Between the fingers of a robot gripper, one block closes the body's top and takes the thrust of the worm that drives both fingers.

Heights are above the gripper's mounting face, on the worm's axis:
- the worm's thrust bearing, 14 mm across, ends at 70.5 with its shim, and pushes up with 1,120 N;
- the 6 mm shaft goes on to 74.5 and runs there in a bush, 8 mm outside and 4 long, which this part holds;
- two 4 mm dowels cross the body at 78, 5 mm either side of the axis, and are held in both body halves, whose bosses stand 18.6 apart;
- toothed sectors turn on both sides, 23.5 in radius about points 30.6 from the axis at 55;
- the body's opening at the top is 31.3 wide where the halves meet, and narrows with their draft to 30.35 at 9 mm to either side; its walls stay as cast, and need 0.3 of play a side; its rim lies at 87.

Work, often round, may rest on the top. Dry indoor use. 3,000 a year are needed.

Thrust comes up the middle and leaves through two dowels, so a solid block does the job. Each dowel is held at both ends: 1,120 N over four sections of 12.6 mm² is 22 MPa in shear. In the block they press with 1120 / (2 × 4 × 18) = 8 MPa, which 6061 carries easily.

The block is 18 mm thick, to fit between the bosses. Its lower part is 19 wide: at its bottom edge, 67.5 up, the sectors' tips come within 10.7 of the axis, which leaves 1.2. Above them it widens to 30 and fills the opening, up to 90. At its two faces, where the draft leaves least room, it clears the body by only 0.18 a side, which misses the 0.3 that the cast walls need, and it may jam there. This upper part must be narrowed to 29.7, which leaves 0.32.

From below, a 14.1 mm bore 3 deep seats the bearing's shim, and a reamed hole behind it grips the bush. Both are on one axis, so they are cut in one set-up. A shallow vee, 16 wide and rounded at its root, centres round work on top. It is milled from plate, tumbled and anodised.

CAD program (build123d, mm):

```python
"""Palm. Heights above the gripper's mounting face run along y, and the dowels along z."""

from collections import namedtuple
from math import cos, radians, sin
from build123d import *

PITCH = {2: 0.4, 2.5: 0.45, 3: 0.5, 4: 0.7, 6: 1, 8: 1.25, 12: 1.5}
TIGHT = 0.02  # off the diameter of the hole that grips the bush, and on that of the holes that slide over the dowels
REAM_STOCK, REAM_RUNOUT = 0.25, 0.6
THRUST_D = 14
THRUST_SEATS = (39.5, 70)
WORM_SHIM = (8, THRUST_D, 0.5)  # bore, outside and thickness; it lies over the thrust bearing, and is picked at assembly for 0.02 to 0.07 of float
PALM_SEAT = THRUST_SEATS[1] + WORM_SHIM[2]
BUSH_D, BUSH_L = 8, 4  # round the shaft's tip
PALM_T, PALM_LOW, PALM_TOP, PALM_PINS = 9, 67.5, 90, ((-5, 78), (5, 78))
Drilled = namedtuple("Drilled", "at way d depth kind pitch", defaults=("plain", None))
DOWN = (0, 0, -1)


def polar(r, angle, *z):
    return (r * cos(radians(angle)), r * sin(radians(angle)), *z)


def anticlockwise(points):
    return points if sum(a[0] * b[1] - b[0] * a[1] for a, b in zip(points, points[1:] + points[:1])) > 0 else points[::-1]


def ream_core(d):
    """The stock drill that goes before a reamer."""
    return round(round(d, 1) - REAM_STOCK, 2)


def drills(holes):
    """What a list of holes takes away. Kinds: plain, flat (counterbore), bored, reamed, reamed blind, tapped (blind), tapped through."""
    cuts = []
    for hole in holes:
        plane, pitch = Plane(hole.at, z_dir=hole.way), hole.pitch or PITCH.get(hole.d)
        cuts.append(Solid.make_cylinder(hole.d / 2, hole.depth, plane))
        if hole.kind == "tapped":
            cuts[-1] += Solid.make_cylinder((hole.d - pitch) / 2, hole.depth + 3 * pitch, plane)
        if hole.kind == "reamed blind":
            cuts[-1] += Solid.make_cylinder(ream_core(hole.d) / 2, hole.depth + REAM_RUNOUT, plane)
    return cuts


def both_sides(half):
    return anticlockwise(half + [(-x, z) for x, z in half[::-1]])


def palm_outline():
    """A shallow vee in its top centres round work."""
    with BuildSketch() as outline:
        Polygon(*both_sides([(9.5, PALM_LOW), (9.5, 83), (15, 83), (15, PALM_TOP)]), align=None)
        fillet([v for v in outline.vertices() if abs(v.X) < 10 and v.Y > 80], 4.2)
        fillet(outline.vertices().group_by(Axis.Y)[-1], 1.5)
        Polygon((0, PALM_TOP - 2), (12, PALM_TOP + 1), (-12, PALM_TOP + 1), align=None, mode=Mode.SUBTRACT)
        fillet(inside_corners(outline.sketch_local), 8)
    return outline.sketch


def palm_holes():
    seat = PALM_SEAT - PALM_LOW
    return pin_holes([(spot, 4 + TIGHT) for spot in PALM_PINS], PALM_T) + [
        Drilled((0, PALM_LOW, 0), (0, 1, 0), d, depth, kind) for d, depth, kind in ((BUSH_D - TIGHT, seat + BUSH_L + 0.2, "reamed blind"), (THRUST_D + 0.1, seat, "bored"))]


def pin_holes(spots, half):
    return [Drilled((x, y, half), DOWN, d, 2 * half, "reamed") for (x, y), d in spots]


def inside_corners(sketch):
    face = sketch.face()
    return [v for v in sketch.vertices() if sum(face.is_inside((v.X + dx, v.Y + dy, 0)) for dx, dy in (polar(0.05, 10 * k + 3) for k in range(36))) > 19]


outline = palm_outline()
width = 2 * PALM_T
holes = palm_holes()
forks = ()

with BuildPart() as piece:
    extrude(outline, width / 2, both=True)
    for start, end, gap in forks:
        with Locations(((start + end) / 2, 0, 0)):
            Box(abs(end - start), 60, gap, mode=Mode.SUBTRACT)
    add(drills(holes), mode=Mode.SUBTRACT)

result = piece.part
```
